Chest and back of a toy construction robot each need a coloured cover that also ties two steel brackets together. From the cover's centre, the brackets' M4 screws sit 5 mm up and 5 mm to each side; each screw is 5 mm long under its head and must also pass 0.8 mm of bracket and a 2 mm nut. A push pin that grips up to 1.65 mm goes into the centre, and two 4 mm rods swing past the cover's sides with their inner flanks 9.8 mm from the centre line. The set has a 10 mm hole pitch, and 100,000 covers are needed a year.

A thickness of 1.5 suits both fasteners. It leaves the pin 0.15 to spare, and the screw passes 1.5 + 0.8 + 2 = 4.3 and shows 0.7 beyond the nut.

The rods limit the width. At 19.5 square the edge stands 9.75 from the centre, only 0.05 inside the rods. That is too little: an M4 screw leaves 0.15 of play to each side in a 4.3 hole, so even a cover of true width can sit 0.1 in a rod's way. Both screws sit 5 above the centre, so the cover can also turn by 0.15 in 5, and shift and turn together bring its lower corners out by up to 0.4. The cover is therefore 18 square. The gap of 0.8 a side takes up that 0.4 and leaves as much for the screws' own places and the moulding, and the corner holes still keep 1.85 to the edge. The first mouldings must be checked for width.

Only two corner holes are used, but there are four at the 10 mm pitch and one in the centre. The cover then fits any way up, and it works as a general plate in other builds. Each corner hole keeps 1.85 of plastic to the edge.

ABS is moulded in its colour and needs no paint. The edges have 1° of draft, the corners a radius of 2.5 and the front rim one of 0.3. The mould parts at the back, with the five hole pins in the core.

The model, in build123d:

```python
"""Plate."""

from build123d import *

PITCH = 10
HOLE = 4.3  # ISO 273 fine clearance for M4; a plated 4 mm axle runs in it
DRAFT = 1
LEAD_IN = 0.3
PLATE = 18  # even shifted and turned on its screws, it lets the tail rods pass its edges and stop on steel
PLATE_T = 1.5
PLATE_R = 2.5

with BuildPart() as plate:
    with BuildSketch():
        RectangleRounded(PLATE, PLATE, PLATE_R)
    extrude(amount=PLATE_T, taper=DRAFT)
    fillet(plate.faces().sort_by(Axis.Z)[-1].edges(), LEAD_IN)
    with GridLocations(PITCH, PITCH, 2, 2):
        Hole(HOLE / 2)
    Hole(HOLE / 2)

result = plate.part
```
